We need a fin for the tail of a small helicopter. It steadies the nose in forward flight, and in a tail-low landing it must touch the ground before the tail rotor does.

Positions are from the tail rotor's shaft axis, aft and up.
- Rotor: 185 mm radius, turning in a plane 85 mm to one side of the fin.
- Skids: they stand on the ground 415 mm below the shaft. Their heels curve up from 809 mm ahead of it, with a radius of 57 mm.
- Mounting: a flat tongue on the gear case, from 18 to 32 mm aft and 18 mm up and down, with M3 threads 26 mm aft at ±10 mm height. The case body fills everything ahead of 18 mm at that height.
- Controls under the case reach down to −28 mm.
- Side knock at the lowest point: 30 N, with no lasting bend.
- It sits 1.15 m behind the mast, so weight counts.
- Outdoors, in spray drift; 200 per year.

A flat plate is enough, cut by laser from 2 mm sheet. The foot reaches 196 mm below the shaft, 11 mm lower than the rotor's tips while the helicopter stands level, and the top ends at 98 mm. Rocked back on its skids, the helicopter meets the ground with the foot at 15° nose up. The foot's rounded corner is then still 6 mm lower than the rotor's tips, so without bank it touches first. But the rotor turns 85 mm to one side, and 4° of bank toward it lowers the tips by 85 × tan 4° = 6 mm. Banked further, the rotor touches first, and the fin as drawn misses the need. The foot must become 15 mm longer, down to 211 mm: it then leads by about 20 mm, and 10° of bank takes only 85 × tan 10° = 15 mm.

The case body leaves only a neck 28 mm wide at the screws, from 19 to 47 mm aft, and that neck sets the material. A 30 N knock at the foot bends it with 30 × 186 = 5,580 N mm. Across the lower screw hole 24.6 mm of width remains, so the stress is 5,580 / 16.4 = 340 N/mm². 6061 would yield near 275; 7075-T6 holds to about 480. With the longer foot the stress rises to 30 × 201 / 16.4 = 368 N/mm², which 7075-T6 still bears.

Below the case the plate widens forward again, from 38 mm down, which clears the controls. Three windows with rounded corners take out weight. The cut edges are broken 0.3 mm on both faces, which spares hands and lets the anodising cover them.

The model, in CadQuery:

```python
"""Tail fin. Its origin is on the tail shaft's axis, x points aft and y up; its foot guards the tail rotor. The broken edges are not drawn."""

import cadquery as cq

PLATE_T = 2
CASE_HALF = 18
FIN_SCREWS = ((26, -10), (26, 10))
CLEAR = {3: 3.4, 4: 4.5, 5: 5.5, 6: 6.6}

# x, y and corner radius
OUTLINE = [(CASE_HALF + 1, -38, 6), (CASE_HALF + 1, 26, 4), (-18, 30, 6), (2, 98, 6), (24, 98, 6), (47, 20, 30), (47, -40, 40), (14, -196, 10),
           (-38, -196, 10), (-42, -48, 8)]

piece = cq.Workplane("XY").polyline([(x, y) for x, y, r in OUTLINE]).close().extrude(PLATE_T)
for x, y, r in OUTLINE:
    piece = piece.edges("|Z").edges(cq.selectors.NearestToPointSelector((x, y, PLATE_T / 2))).fillet(r)

for window in ([(-28, -62), (25, -54), (15, -112), (-27, -112)], [(-27, -124), (13, -124), (3, -182), (-26, -182)], [(-2, 41), (25, 38), (15, 84), (10, 84)]):
    piece = piece.cut(cq.Workplane("XY").polyline(window).close().extrude(PLATE_T).edges("|Z").fillet(2.4))

piece = piece.cut(cq.Workplane("XY").pushPoints(FIN_SCREWS).circle(CLEAR[3] / 2).extrude(PLATE_T))

result = piece
```
